Design the hub that carries the free end of a lift shaft in its ball bearing.

The shaft is a 4 mm square bar, 415 mm long, driven from the far end with up to 0.18 N m. Its last 14 mm are turned on the corners to 4.98 mm; the four flats remain. It is pushed in from the front before the bearing plate is fitted, so the hub has to go on afterwards and come off again for service.

The bearing is a 688 (8 x 16 x 5 mm), flush with the plate's rear face. Its inner ring is 10.6 mm across outside, its outer ring 10.8 mm inside; the hub may touch only the inner one. Behind the plate there are 25 mm of room along the shaft. A gear on the shaft pushes sideways with up to 38 N.

600 a year.

A square bar cannot run in a round bearing, so the hub turns one into the other. Its 5 mm reamed bore fits the 4.98 mm turned corners and centres the shaft. Its 7.99 mm outside slides into the bearing. Bore and outside are made in one chucking, so that they run true to each other; free-cutting brass suits this.

The bearing seat is 5 mm long, the bearing's full width. Next comes a shoulder 10 mm across and 1 mm long. It bears on the inner ring, stays clear of the outer one, and holds the larger collar 1 mm off the plate.

The collar is 14 mm across and 7 mm long, which gives the M3 set screw 4.5 mm of thread. The screw bears on one of the shaft's flats, so the hub cannot turn on the shaft, and one hex key frees it. The whole hub is 13 mm long, with 8 mm of it behind the plate.

CAD program (CadQuery, mm):

```python
"""Journal."""

import cadquery as cq

JOURNAL_L = 13
JOURNAL_BORE = 5

# (diameter, z) corners
profile = [(0, 0), (13.2, 0), (14, 0.4), (14, 7), (10, 7), (10, 8), (7.99, 8), (7.99, JOURNAL_L - 0.4), (7.2, JOURNAL_L), (0, JOURNAL_L)]

hub = (
    cq.Workplane("XZ")
    .polyline([(d / 2, z) for d, z in profile])
    .close()
    .revolve(360, (0, 0, 0), (0, 1, 0))
    .cut(cq.Workplane("XY").circle(JOURNAL_BORE / 2).extrude(JOURNAL_L))
    .cut(cq.Workplane("XZ", origin=(0, 7, 3.5)).circle(3 / 2).extrude(7))
)

result = hub
```
